This gear takes the motion from a worm up through a deck to the next stage of a toy's head drive. Heights are from the worm's axis.

The worm has one start, module 0.5, 20 degrees, 2.5 mm pitch radius and 5.7 degrees of lead; it lies 10 mm from your axis. The reduction is 30:1. The next gear has 30 teeth, module 0.5, profile shift -0.4, at 10 mm centres and from 12.0 to 13.9 up. It needs 3:1.

Your gear turns on a fixed 4.0 mm stub, which ends at 1.5, and on a 2.0 mm steel pin that continues upward. A shoulder 5.6 mm across lies at -1.35, and a boss closes the top at 14.2. The deck, from 10.2 to 11.7, has a 6.8 mm hole and is lowered over the gear.

The output torque is at most 3.9 mN m, at 240 rpm, with grease. 100,000 a year.

Two gears 13 mm apart have to turn as one, so they are a single acetal moulding: 30 teeth below, a 6.2 mm hub, and a 10-tooth pinion on top. The pinion is shifted by +0.4 against undercut. At 6.15 mm over its tips it still passes through the deck's hole.

The lower teeth are straight, so that they draw from a simple mould. The worm's lead skews its groove by 2.4 × tan 5.7° = 0.24 mm across the face, and the teeth are made 0.25 mm thinner to clear it.

Each mesh has its own bearing: a 4.1 mm bore on the stub at the worm, and a 2.1 mm bore, 3.8 mm long, on the pin at the pinion. Between them the bore is relieved, so nothing rubs there. At 3.9 mN m the pinion passes only 1.6 N.

The gate sits in a dimple 4.8 mm out, beyond the shoulder.

CAD program (build123d, mm):

```python
"""Worm wheel. Origin in the plane of the worm."""

from math import acos, copysign, cos, degrees, pi, radians, sin, tan
from build123d import *

DRAFT, RIB_DRAFT = 1.0, 0.6
LEAD_IN = 0.3  # chamfer at the mouth of a small bore
PIN_BORE = 2.1
MODULE, SHIFT, BACKLASH = 0.5, 0.4, 0.1
GEAR_W = 1.9
GATE_R, GATE_D, GATE_SINK = 2.9, 1.6, 0.5  # a gear's gate lies in a dimple
WORM_TEETH = 30
WORM_R = 2.5
HEAD_STAGE = (10, 30)
HEAD_MESH = MODULE * sum(HEAD_STAGE) / 2
IDLER = (-HEAD_MESH, 0)
WORM_WHEEL = (IDLER[0] - HEAD_MESH * cos(radians(25)), -HEAD_MESH * sin(radians(25)))
HEAD_MOTOR = (WORM_WHEEL[0] + 11, WORM_WHEEL[1] + MODULE * WORM_TEETH / 2 + WORM_R, 106.2)
DECK_Z = 116.4


def lean(height, angle=DRAFT):
    return abs(height) * tan(radians(angle))


def level(axis, h):
    """The sketch plane square to an axis: (y, z) along x, (x, z) along y, (x, y) along z."""
    return {"x": Plane.YZ.offset(h), "y": Plane.XZ.offset(-h), "z": Plane.XY.offset(h)}[axis]


def outline(corners, inset=0):
    """A polygon of (u, v, corner radius), drawn in by inset."""
    points = [Vector(u, v) for u, v, _ in corners]
    turn = copysign(1, sum(a.cross(b).Z for a, b in zip(points, points[1:] + points[:1])))
    bends = []
    for k, (point, (_, _, r)) in enumerate(zip(points, corners)):
        a, b = (point - points[k - 1]).normalized(), (points[(k + 1) % len(points)] - point).normalized()
        point += Vector(-a.Y - b.Y, a.X + b.X) * (turn * inset / (1 + a.dot(b)))
        r = r and max(r - inset * copysign(1, turn * a.cross(b).Z), 0.3)
        half = acos(a.dot(b)) / 2
        bends.append((point - a * r * tan(half), r and point + (b - a).normalized() * r * (1 / cos(half) - 1), point + b * r * tan(half)))
    edges = []
    for (start, middle, end), following in zip(bends, bends[1:] + bends[:1]):
        if start != end:
            edges.append(Edge.make_three_point_arc(start, middle, end))
        edges.append(Edge.make_line(end, following[0]))
    return Face(Wire(edges))


def rod(axis, at, h0, h1, d, angle=0):
    """A cylinder from h0 to h1; with an angle it has its diameter at h1 and widens toward h0."""
    start, end = level(axis, h0).from_local_coords(at), level(axis, h1).from_local_coords(at)
    plane = Plane(start, z_dir=end - start)
    if angle:
        return Solid.make_cone(d / 2 + copysign(lean(h1 - h0, angle), angle), d / 2, abs(h1 - h0), plane)
    return Solid.make_cylinder(d / 2, abs(h1 - h0), plane)


def turned(profile, axis="z", at=(0, 0)):
    """A profile of (radius, height, corner radius) revolved about an axis."""
    origin, way = level(axis, 0).from_local_coords(at), Vector(*(float(axis == k) for k in "xyz"))
    across = Vector(0, 0, 1) if axis != "z" else Vector(1, 0, 0)
    return Solid.revolve(Plane(origin, across, across.cross(way)) * outline([(*p, 0)[:3] for p in profile]), 360, Axis(origin, way))


def cut(*shapes):
    add(shapes, mode=Mode.SUBTRACT)


def grow(*shapes, within=None):
    """Adds bosses and ribs, each trimmed to a skin if one is given."""
    add([shape & within if within else shape for shape in shapes])


def gate_dimple(z, r=GATE_R):
    """Sinks the gate's stub below a gear's running face."""
    return rod("z", (r, 0), z, z + GATE_SINK, GATE_D, 10)


def teeth(count, shift, backlash=BACKLASH):
    """An involute gear outline, 20 degrees, with a tooth on +x."""
    pitch, pressure = MODULE * count / 2, radians(20)
    base, root, tip = pitch * cos(pressure), pitch - MODULE * (1.25 - shift), pitch + MODULE * min(1 + shift, 1.15)
    involute = lambda a: tan(a) - a
    spread = lambda r: (pi / 2 + 2 * shift * tan(pressure) - backlash / 2 / MODULE) / count + involute(pressure) - involute(acos(base / max(r, base)))
    at = lambda k, side, r: Vector(r, 0).rotate(Axis.Z, degrees(2 * pi * k / count + side * spread(r)))
    start, edges = max(root, base), []
    for k in range(count):
        for side in (-1, 1):
            edges.append(Edge.make_three_point_arc(*(at(k, side, r) for r in (start, (start + tip) / 2, tip))))
            if start > root:
                edges.append(Edge.make_line(at(k, side, root), at(k, side, start)))
        edges += [Edge.make_line(at(k, -1, tip), at(k, 1, tip)), Edge.make_line(at(k, 1, root), at(k + 1, -1, root))]
    face = Face(Wire(edges))
    return face if face.normal_at().Z > 0 else -face


def toothing(count, shift, z0, z1, backlash=BACKLASH):
    return Solid.extrude(Pos(0, 0, z0) * teeth(count, shift, backlash), (0, 0, z1 - z0))


MX, MY, MZ = HEAD_MOTOR
DECK_TOP = DECK_Z + 1.5
IDLER_Z = DECK_TOP + 0.3
WORM_STUB = 4
WORM_PINION, WORM_GATE_R = IDLER_Z - MZ - 0.2, 4.8


def worm_wheel_bore():
    """It runs on the case's stub at the wheel and on the steel pin at the pinion, and is relieved between."""
    r, pin, top = WORM_STUB / 2 + 0.05, PIN_BORE / 2, WORM_PINION + GEAR_W + 0.35
    return turned([(0, -1.2), (r + LEAD_IN, -1.2), (r, LEAD_IN - 1.2), (r, 1.8), (r - 0.45, 2.6), (r - 0.65, top - 4.4), (pin, top - 3.8), (pin, top), (0, top)])


pinion = WORM_PINION
with BuildPart() as part:
    add(toothing(WORM_TEETH, 0, -1.2, 1.2, 0.5))
    grow(rod("z", (0, 0), 1, pinion, 6.2, RIB_DRAFT), toothing(HEAD_STAGE[0], SHIFT, pinion, pinion + GEAR_W + 0.35))
    cut(worm_wheel_bore(), gate_dimple(-1.2, WORM_GATE_R))

result = part.part
```
